Cooling air enters a helicopter's body through a window in each side wall. Cover it from inside so that nothing of 20 mm or more gets in, and leave at least half the area open.

The window is 365 mm wide with 45 mm corners. Datum is the body's waist line: the window reaches 118 mm below it and 277 mm above. The wall's inner face is an arc of 297 mm radius about the waist. Above, it runs on into a tangent flat that leans inward by 10.5°. Above the waist the cover is fixed to this face beside the opening. Below it the wall is a separate piece that comes off, so there the cover only lies behind it.

It sees draught, rain, ash and the odd hand, but no real load. The same part should fit left and right. Sixty a year.

Both parts of the wall are straight along the body, so a flat sheet can follow them once its lower part is rolled. I laser-cut 0.8 mm 5052-H32, which rolls without cracking. Wet ash is alkaline and attacks bare aluminium, so I then paint it all over, cut edges included.

The blank is 385 x 422 mm: the window's developed size plus a 10 mm lap all round. Above the waist the lap is bonded to the wall. The lower 186 mm are rolled to fit the 297 mm face with a gap of 0.15 mm, which the glue fills where there is any. The rest stays flat.

The openings are diamonds, 16 mm across their corners, staggered on a 21 mm pitch. No 20 mm object passes. Strips of 3.5 mm remain between them, and about 53% of the window is open.

The pattern is symmetrical about the upright middle line, so one part fits both sides.

The part in FreeCAD (millimetres):

```python
"""Front grille. The origin lies on the outer face, 54 mm above the waist line, where the roll meets the flat; y runs up the flat, z into the body."""

import FreeCAD as App
import Part
from FreeCAD import Vector
from math import asin, cos, degrees, floor, radians, sin

X = Vector(1, 0, 0)
FRONT = -1
REAR = 1
GLUE_GAP = 0.15
HALF_WIDTH = 300
WAIST_Z = 868
WALL = 3
LEAN = 10.5
WINDOWS = {FRONT: (-930, -565, 750, 1145), REAR: (515, 915, 750, 1160)}  # x0, x1, z0, z1
GRILLE_T, GRILLE_LAP, MESH_PITCH, MESH_EYE = 0.8, 10, 21, 16


def mesh_eyes(width, height):
    """Centres of the diamond eyes in a field that stands on the origin."""
    half = MESH_PITCH / 2
    columns, rows = floor((width - MESH_EYE) / MESH_PITCH), floor((height - MESH_EYE) / half)
    return [(i * half, (height - rows * half) / 2 + j * half) for j in range(rows + 1) for i in range(-columns, columns + 1) if (i + j) % 2]


GRILLE_R = HALF_WIDTH - WALL - GLUE_GAP - GRILLE_T / 2


def grille_blank(end):
    """A side grille laid flat: its width, the length of its rolled foot, its whole height, and its eyes."""
    x0, x1, z0, z1 = WINDOWS[end]
    rolled = GRILLE_R * (asin((WAIST_Z - z0) / GRILLE_R) + radians(LEAN)) + GRILLE_LAP
    height = rolled + (z1 - WAIST_Z - GRILLE_R * sin(radians(LEAN))) / cos(radians(LEAN)) + GRILLE_LAP
    return x1 - x0 + 2 * GRILLE_LAP, rolled, height, [(x, run + GRILLE_LAP) for x, run in mesh_eyes(x1 - x0, height - 2 * GRILLE_LAP)]


end = FRONT

width, rolled, height, eyes = grille_blank(end)


def along(x, run):
    angle = max(rolled - run, 0) / GRILLE_R
    at = Vector(x, max(run - rolled, 0) - GRILLE_R * sin(angle), GRILLE_T / 2 + GRILLE_R * (1 - cos(angle)))
    return App.Placement(at, App.Rotation(X, -degrees(angle)))


sides = []
ends = []
for face in (0, GRILLE_T):
    top, bend, middle, foot = [
        along(-width / 2, run).multVec(Vector(0, 0, face - GRILLE_T / 2))
        for run in (height, rolled, rolled / 2, 0)
    ]
    sides.append((Part.LineSegment(top, bend).toShape(), Part.Arc(bend, middle, foot).toShape()))
    ends.append((top, foot))
head, toe = [Part.LineSegment(one, other).toShape() for one, other in zip(*ends)]
(outer_flat, outer_roll), (inner_flat, inner_roll) = sides
profile = Part.Face(Part.Wire([outer_flat, outer_roll, toe, inner_roll, inner_flat, head]))
grille = profile.extrude(X * width)

r = MESH_EYE / 2
diamond = Part.makePolygon([Vector(r, 0, -1.5), Vector(0, r, -1.5), Vector(-r, 0, -1.5), Vector(0, -r, -1.5), Vector(r, 0, -1.5)])
eye = Part.Face(diamond).extrude(Vector(0, 0, 3))
grille = grille.cut([eye.transformed(along(x, run).toMatrix()) for x, run in eyes])

result = grille
Part.show(result)
```
